A heater and a shaker have to stand on a robot's pinned deck and come off together by lifting. Design what they stand on. Origin: deck surface, on the centre line, at the front of a row of tall stop pins; seen from the front, x runs to the right and y forwards, towards the viewer. Low pins, 5.9 x 11.9 mm with fully rounded ends and 4 mm high, the long side along y, stand in two rows at y = 155 and 280, at x = -60, -35, -10, 15, 40 and 65.

The heater (130 x 100 mm, 1.4 kg loaded) is centred at y = 250 and the shaker (134 x 100 mm, 1.8 kg loaded) at y = 88. Both have M3 threads underneath at x = -47.5 and 52.5. The next carrier's edge is at x = -72. The shaker's orbiting must not walk the pair across the deck. Ethanol wipes; 300 a year.

It needs to be flat and heavy, and to drop over the pins rather than slide along them. A 10 mm plate of 6061, milled underneath, does this. At 136 x 310 mm it carries both units, clears the neighbouring carrier by 4 mm and weighs about 1.1 kg.

Ten pockets, 12.4 x 6.4 mm and 5 mm deep, fit over five of the six pin columns. They have 0.25 mm of play all round, so the pins take the shaker's side forces in both directions, and 1 mm above the pins, so the plate rests on the deck. Half the thickness remains over each pocket.

The sixth column falls at the plate's edge, where a pocket would leave no outer wall. A rebate 8 mm wide and 5 mm deep clears it instead.

Four M3 screws enter from below with countersunk heads, so that nothing stands between plate and deck.

The part in build123d (millimetres):

```python
"""Module base. Here y runs backwards from the stop pins' front, so the brief's y values are negative; x is as in the brief."""

from build123d import *

UP = Vector(0, 0, 1)
DOWN = -UP
CUT = Mode.SUBTRACT
CLEAR = {2: 2.4, 2.5: 2.9, 3: 3.4, 4: 4.5, 5: 5.5}
SUNK_HEAD = {2: 3.8, 2.5: 4.7, 3: 6.72, 4: 8.96}
GRID = 25
PIN_ROWS = (122, 247, 408, 515, 656)
STOP_ROW = 408
PIN_L = 12
HOME, CARRIER_L, TRACK_W, TRACK_H = STOP_ROW - PIN_L / 2, 330, 6.4, 5
MODULE_X = 210
MODULE_T = 10
MODULE_Y = (-250, -88)
MODULE_HOLES = (-47.5, 52.5)


def aim(point, normal, x_dir=None):
    return Plane(origin=point, x_dir=x_dir, z_dir=normal).location


def block(xs, ys, zs, mode=Mode.ADD):
    with Locations((min(xs), min(ys), min(zs))):
        Box(*[abs(b - a) for a, b in (xs, ys, zs)], align=Align.MIN, mode=mode)


def sink(m, depth, normal, points):
    with Locations(*[aim(p, normal) for p in points]):
        CounterSinkHole(CLEAR[m] / 2, SUNK_HEAD[m] / 2, depth, 90)


def pin_seats(xs):
    """Pockets that drop over the two front rows of deck pins"""
    with BuildSketch() as sketch, Locations(*[(x, y - HOME) for x in xs for y in PIN_ROWS[:2]]):
        SlotOverall(PIN_L + 0.4, TRACK_W, rotation=90)
    extrude(sketch.sketch, TRACK_H, mode=CUT)


with BuildPart() as p:
    block((-68, 68), (20 - CARRIER_L, 0), (0, MODULE_T))
    pin_seats([x - MODULE_X for x in range(150, 275, GRID)])
    block((60, 68), (-CARRIER_L, 0), (0, TRACK_H), CUT)
    sink(3, MODULE_T, DOWN, [(x, y, 0) for y in MODULE_Y for x in MODULE_HOLES])

result = p.part
```
